Please design the piece that carries an encoder's glass disc on the tail of a motor shaft, 10,000 a year. Datum: the shaft's end.

The tail is a ground 1:10 taper, 11 mm at its end and 12 mm 10 mm further in, with an M4 thread in the middle for a cap screw (head 7 across, 4 high). The disc is 39 mm across, 1 thick, with a 13 mm bore. Its near face belongs 6 mm beyond the shaft's end, to 0.03, with the hub resting on the taper and the screw still loose. The screw may then draw it nearer the motor: the light sensor stands 1.25 mm beyond the disc and reads from 1 to 2 mm. The disc is shifted by up to 0.5 mm to centre its tracks before its glue sets. On top of it goes a ring magnet, 16 outside, 12.06 inside and 3 thick, that counts turns, so keep magnetic material away from it.

Light passes at radius 17.5; stay inside 14.5 there. From 4 to 7 mm back along the shaft you pass through a 22 mm hole. Speed is 3,000 rpm, at about 115 C, and the disc may never slip.

A cylindrical bore needs clearance to slide on, and that clearance becomes wobble at the disc. A taper has none: the central screw draws the hub tight, centred and locked by friction.

I turn it from 303 stainless bar, which cuts well and hardly disturbs the magnet. The sleeve is 16 mm outside and covers 9 mm of the taper. Inside, the bore stops 0.8 mm beyond the shaft's end, so the taper always seats before the end touches.

A 23 mm flange, 2 mm thick, carries the disc, its face 6 mm beyond the shaft's end while the screw is loose. An error of 0.003 mm in the bore's diameter moves that face 0.03 mm, so the bore is checked on a master taper, measured to the flange's face. At a pull of 4 kN and a friction of 0.15 the taper then presses with about 70 MPa; sleeve and tail give 0.009 mm on the radius, and the hub draws 0.009 / 0.05 = 0.18 mm further on. That opens the sensor's gap to about 1.4 mm, within its 2 mm. The pilot beyond it is 12 mm across, so the disc's 13 mm bore has 0.5 mm all round for centring, while the magnet fits closely with room for glue. The pilot is 5 mm long for 4 mm of disc and magnet.

The screw's head sinks into a 7.5 mm recess in the pilot and bears on a 3.2 mm web.

The part in FreeCAD (millimetres):

```python
"""Encoder hub. The central screw draws it onto the taper for good; the zero is stored in the controller. The origin is level with the shaft's end."""

import FreeCAD as App
import Part
from FreeCAD import Vector

LEAD_IN = 0.5
M4_CLEAR = 4.5
TAIL_D = 11
TAIL_TAPER = 1 / 10
HUB_D, HUB_SLEEVE, HUB_WEB, HUB_FLANGE_D, HUB_FLANGE_T, HUB_PILOT_D, HUB_END = 16, 9, 4, 23, 2, 12, 11
HUB_RECESS, HUB_DRAW = 7.5, 0.8  # the screw draws the hub onto the taper, and the shaft's end stays clear


def section(corners):
    """Half a section through the axis, from corners (r, z)."""
    points = [Vector(r, 0, z) for r, z in corners]
    return Part.Face(Part.makePolygon(points + points[:1]))


def taper_r(z):
    """Of the tail and of the hub's bore, so far from the shaft's end."""
    return (TAIL_D + TAIL_TAPER * z) / 2


HUB_OUTSIDE = [(HUB_PILOT_D / 2 - LEAD_IN, -HUB_END), (HUB_PILOT_D / 2, LEAD_IN - HUB_END), (HUB_PILOT_D / 2, -HUB_WEB - HUB_FLANGE_T), (HUB_FLANGE_D / 2, -HUB_WEB - HUB_FLANGE_T),
               (HUB_FLANGE_D / 2, -HUB_WEB), (HUB_D / 2, -HUB_WEB), (HUB_D / 2, HUB_SLEEVE - LEAD_IN), (HUB_D / 2 - LEAD_IN, HUB_SLEEVE)]
HUB_BORE = [(taper_r(HUB_SLEEVE) + LEAD_IN, HUB_SLEEVE), (taper_r(HUB_SLEEVE - LEAD_IN), HUB_SLEEVE - LEAD_IN), (taper_r(-HUB_DRAW), -HUB_DRAW), (M4_CLEAR / 2, -HUB_DRAW)]

hub = section([*HUB_OUTSIDE, *HUB_BORE, (M4_CLEAR / 2, -HUB_WEB), (HUB_RECESS / 2, -HUB_WEB), (HUB_RECESS / 2, -HUB_END)]).revolve(Vector(0, 0, 0), Vector(0, 0, 1), 360)

result = hub
Part.show(result)
```
